- Slides with the push rod of a twist pencil: keeps the rod's rear end central and gives a spring its seat.
- Rod: 1 mm wire. It bends off sideways on a 1.3 mm centreline radius; the bend's start is the datum, and the piece sits just ahead of it.
- Guide: fixed tube, bore 2.1 mm, with one lengthwise slot 1.19 mm wide. Travel is 36 mm.
- Spring: 1.7 mm outside, 1.2 mm inside, 12.5 mm long when solid. It pushes rearward with 1.3 to 2.7 N.
- The spring's other end bears on a carrier 24 mm ahead of the datum, which comes back to 18 mm during ejection.
- Dry, indoor use; 100,000 a year.

A plain ring does all of this, so it is cut from drawn brass C260 tube and tumbled.

The outside is 2.0 mm and the bore 1.1 mm, which gives 0.1 mm of play on both the guide and the rod. The end face covers the whole of the spring's wire ring, and the outside is too wide to enter the slot.

Length is the one free choice. At 2.5 mm the bush can tilt only about 0.1 in 2.5, or 2.3 degrees, in the guide. The spring keeps 21.5 mm in normal use and 15.5 mm at full ejection, 3 mm clear of solid. The spring itself holds the bush against the bend, so it needs no fixing.

CAD program (FreeCAD, mm):

```python
"""Rod bush."""

import FreeCAD as App
import Part
from FreeCAD import Vector

PLAY = 0.1
WAY_D = 2.1
WIRE_D = 1
BUSH_D, BUSH_BORE, BUSH_L = WAY_D - PLAY, WIRE_D + PLAY, 2.5

bush = Part.makeCylinder(BUSH_D / 2, BUSH_L)
bore = Part.makeCylinder(BUSH_BORE / 2, BUSH_L)

result = bush.cut(bore)
Part.show(result)
```
